Two bearings carry the pivot shaft of a robot's lifting arm, one in each side wall of its stainless head. Distances are from the head's middle plane.

- Wall: outer face at 31 mm, bore 20 mm.
- Shaft: 14.97 mm, hardened and ground. An O-ring in a groove at 19 to 21 mm seals against the bearing's bore.
- A bronze sector on the shaft ends at 7 mm, and a steel link turns from 32 mm outward. The bearing should locate both sideways without clamping them.
- Load: up to 1.5 kN each, swinging slowly through 59 degrees.
- Sewage outside the O-ring, grease inside.

Make 120 a year.

Slow swinging under a steady load suits a plain bush, and phosphor bronze runs well on a hardened shaft, wet or greased. I turn bore and seat in one chucking, so that they run true to each other.

The bush is 23.8 mm long under its flange, and ends 0.2 mm short of the sector. The flange is 0.9 mm thick and leaves 0.1 mm to the link, so the two bushes together set the arm's side play. At 1.5 kN over roughly 15 x 21 mm of bore, the pressure is under 5 MPa.

The seat is 0.04 mm oversize for the press. The bore closes by about as much, so I turn it to 15.05 mm and expect some 0.04 mm of running clearance. It stays plain all through, because the O-ring needs an unbroken surface, and both its mouths are chamfered 0.3 mm.

CAD program (build123d, mm):

```python
"""Lift bush. Its z points outward from the wall's outer face, which is 31 mm from the head's middle plane."""

from functools import cache
from build123d import *

PRESS = 0.04
RUN = 0.05
HEAD_W = 31
LINK_Y = 32
SECTOR_W = 14
SHAFT_D = 15
BUSH_D = 20


def chamfered(corners):
    """The points of a polygon whose corners (u, v, chamfer) are cut off."""
    points = []
    for k, corner in enumerate(corners):
        here = Vector(*corner[:2])
        if len(corner) > 2:
            points += [here + (Vector(*corners[j % len(corners)][:2]) - here).normalized() * corner[2] for j in (k - 1, k + 1)]
        else:
            points.append(here)
    return points


def section(*corners):
    """Half section of a turned piece; a corner is (diameter, z) or (diameter, z, chamfer)."""
    points = chamfered([(d / 2, *rest) for d, *rest in corners])
    return Face(Wire.make_polygon([(p.X, 0, p.Y) for p in points]))


def flanged_bush(bore, d, length, flange_d, flange):
    """Its bore closes by about the press."""
    with BuildPart() as bush:
        revolve(section((bore, -length, 0.3), (d + PRESS, -length, 0.4), (d + PRESS, 0), (flange_d, 0), (flange_d, flange), (bore, flange, 0.3)))
    return bush.part


@cache
def make_lift_bush():
    return flanged_bush(SHAFT_D + RUN, BUSH_D, HEAD_W - SECTOR_W / 2 - 0.2, 25, LINK_Y - HEAD_W - 0.1)


result = make_lift_bush()
```
